A welding torch hangs on a flat-bar bracket in front of a robot. This part joins the bracket to the robot's standard tool face. Datum: centre of that face, x toward its pin hole.

- Robot: ISO 9409-1-50-4-M6. Four M6 threads, 8.5 mm deep, on a 50 mm circle at 45° to x; a centring recess of 31.5 mm, 6 mm deep; a 6 mm pin hole, 7 mm deep, on the same circle at 0°.
- Bracket: 20 mm thick across y. Its foot covers x = -12.5 to 20.5 and has two M5 threads, 8.5 mm deep, at x = -0.5 and 10, y = 0.
- The torch must return to the same place after removal.
- Load: 70 N m about the face's axis if the torch catches; torch and bracket weigh 2 kg.
- Spatter and heat from the arc.
- Yearly need: 300.

Two M5 screws only 10.5 mm apart can't resist twisting. At 6 kN each, friction gives 2 × 6,000 × 0.15 × 5.25 mm = 9.5 N m against 70. So the bracket's foot sits in a groove 20.2 mm wide and 3 mm deep, and the groove's flanks take the twist.

The disc is 67 mm across and 15 mm thick. A 31.46 mm spigot, 5 mm long, enters the robot's recess, and a pressed-in 6 mm pin sets the angle, so the torch comes back where it was. The bracket's screws go in from below, in counterbores 8 mm deep from the spigot's end. That way the bracket is fixed first and the set mounts as one piece with four M6 screws, whose counterbores lie 2 mm clear of the groove.

Disc and spigot are turned together from 6061 bar to keep them concentric. The groove and counterbores are milled, and the part stays bright.

CAD program (FreeCAD, mm):

```python
"""Torch adapter. The robot's tool face lies at z = TOOL_L = 49, and z runs away from the robot."""

import math
import FreeCAD as App
import Part
from FreeCAD import Vector

FLANGE_REACH = 106
LEAD_IN = 0.5
PILOT_PLAY = 0.04
DOWEL_PRESS = 0.02  # reamed so much under an m6 pin
CLEARANCE = {2: 2.4, 2.5: 2.9, 3: 3.4, 4: 4.5, 5: 5.5, 6: 6.6, 8: 9}
COUNTERBORE = {3: 6, 4: 7.6, 5: 9, 6: 11}
BRANCH_Z = 57
TOOL_L = FLANGE_REACH - BRANCH_Z
ISO_D = 63
ISO_PCD = 50
ISO_RECESS = 31.5
ISO_DOWEL = 6
ADAPTER_T, ADAPTER_GROOVE, ADAPTER_GROOVE_W = 15, 3, 20.2
BRACKET_SCREW_X = (-0.5, 10)
FLIP = App.Rotation(Vector(1, 0, 0), 180)


def polar(r, angle):
    return r * math.cos(math.radians(angle)), r * math.sin(math.radians(angle))


def circle_of(pcd, count, start=0):
    return [polar(pcd / 2, start + 360 * k / count) for k in range(count)]


def holes(face, spots, d, depth, counterbore=()):
    """A pattern of like holes that go into a face, against its z."""
    out = []
    for x, y in spots:
        hole = Part.makeCylinder(d / 2, depth, Vector(x, y, 0), Vector(0, 0, -1))
        if counterbore:
            head = Part.makeCylinder(counterbore[0] / 2, counterbore[1], Vector(x, y, 0), Vector(0, 0, -1))
            hole = hole.fuse(head).removeSplitter()
        out.append(hole.transformed(face.toMatrix()))
    return out


ISO_SCREWS = circle_of(ISO_PCD, 4, 45)
BRACKET_Z = TOOL_L + ADAPTER_T - ADAPTER_GROOVE
ADAPTER_TOP = App.Placement(Vector(0, 0, TOOL_L + ADAPTER_T), App.Rotation())
BRACKET_SCREWS = [(x, 0) for x in BRACKET_SCREW_X]
ADAPTER_HOLES = (
    holes(ADAPTER_TOP, ISO_SCREWS, CLEARANCE[6], ADAPTER_T, counterbore=(COUNTERBORE[6], 6))
    + holes(App.Placement(Vector(0, 0, BRACKET_Z), App.Rotation()), circle_of(ISO_PCD, 1),
            ISO_DOWEL - DOWEL_PRESS, BRACKET_Z - TOOL_L)
    + holes(App.Placement(Vector(0, 0, TOOL_L - 5), FLIP), BRACKET_SCREWS,
            CLEARANCE[5], BRACKET_Z - TOOL_L + 5, counterbore=(COUNTERBORE[5], 8)))

flange = Part.makeCylinder(ISO_D / 2 + 2, ADAPTER_T, Vector(0, 0, TOOL_L))
flange = flange.makeChamfer(LEAD_IN, [e for e in flange.Edges if e.BoundBox.ZMax < TOOL_L + 0.1])
flange = flange.makeChamfer(1, [e for e in flange.Edges if e.BoundBox.ZMin > TOOL_L + ADAPTER_T - 0.1])

pilot = Part.makeCylinder((ISO_RECESS - PILOT_PLAY) / 2, 5, Vector(0, 0, TOOL_L - 5))
pilot = pilot.makeChamfer(LEAD_IN, [e for e in pilot.Edges if e.BoundBox.ZMax < TOOL_L - 4.9])

groove = Part.makeBox(2 * ISO_D, ADAPTER_GROOVE_W, ADAPTER_GROOVE, Vector(-ISO_D, -ADAPTER_GROOVE_W / 2, BRACKET_Z))

adapter = flange.fuse(pilot).removeSplitter().cut(groove)
for hole in ADAPTER_HOLES:
    adapter = adapter.cut(hole)

result = adapter
Part.show(result)
```
